- Carries one end of the pin that joins a small hydraulic cylinder's rod to a grab tine, and keeps the rod's eye central.
- The pin is 3.5 mm across and doesn't turn in the tine.
- Tine: two 1 mm steel plates, 7.4 mm apart, each with a 6 mm hole on the pin's axis. The plate's edge is 5 mm from that axis. A flat keeper lies against the outer face of one of them.
- Rod eye: 4.2 mm wide, in the middle, needing 0.2 mm on each side.
- The rod pushes with up to 231 N, half of it on each boss.
- Welded in place, outdoors, among sand and scrap. 3,000 a year.

A 1 mm plate alone is a poor seat for the pin: 116 N on 3.5 × 1 mm is 33 MPa. The boss makes the seat 2.4 mm long and brings that down to 14 MPa. It also fills the space beside the rod eye, so no loose spacers are needed.

I turn it from stainless 304, since it is welded to a plate of the same steel. The spigot is 5.97 mm across and 1 mm long, with a 0.3 mm chamfer to find its hole. It ends flush with the plate's outer face, so the keeper lies flat.

The flange is 1.4 mm thick, which leaves 4.6 mm between a pair for the 4.2 mm eye. At 8.5 mm across it stays inside the plate's edge and leaves room for a weld. The bore is drilled to 3.3 mm at first, and reamed to the 3.5 mm drawn, in line with its partner, after welding.

CAD program (build123d, mm):

```python
"""Rod boss."""

from build123d import *

PLAY = 0.03  # off the spigot's diameter, so that it enters the plate's hole
LEAD = 0.3  # lead-in chamfer
SIDE_T = 1
ROD_PIN_D, BOSS_D, BOSS_FLANGE_D, BOSS_FLANGE_T = 3.5, 6, 8.5, 1.4


def half_section(points):
    """The half section of a turned piece, from (diameter, z) points."""
    with BuildSketch(Plane.XZ) as sketch:
        with BuildLine():
            Polyline([(d / 2, z) for d, z in points], close=True)
        make_face()
    return sketch.sketch


def boss_section(bore, spigot, length, flange, thickness):
    """A flanged boss: the spigot stands up from z = 0, the flange lies below."""
    spigot -= PLAY
    return [(bore, length), (spigot - 2 * LEAD, length), (spigot, length - LEAD), (spigot, 0), (flange, 0), (flange, -thickness),
            (bore, -thickness)]


ROD_BOSS = (ROD_PIN_D, BOSS_D, SIDE_T, BOSS_FLANGE_D, BOSS_FLANGE_T)

with BuildPart() as boss:
    revolve(half_section(boss_section(*ROD_BOSS)), Axis.Z)

result = boss.part
```
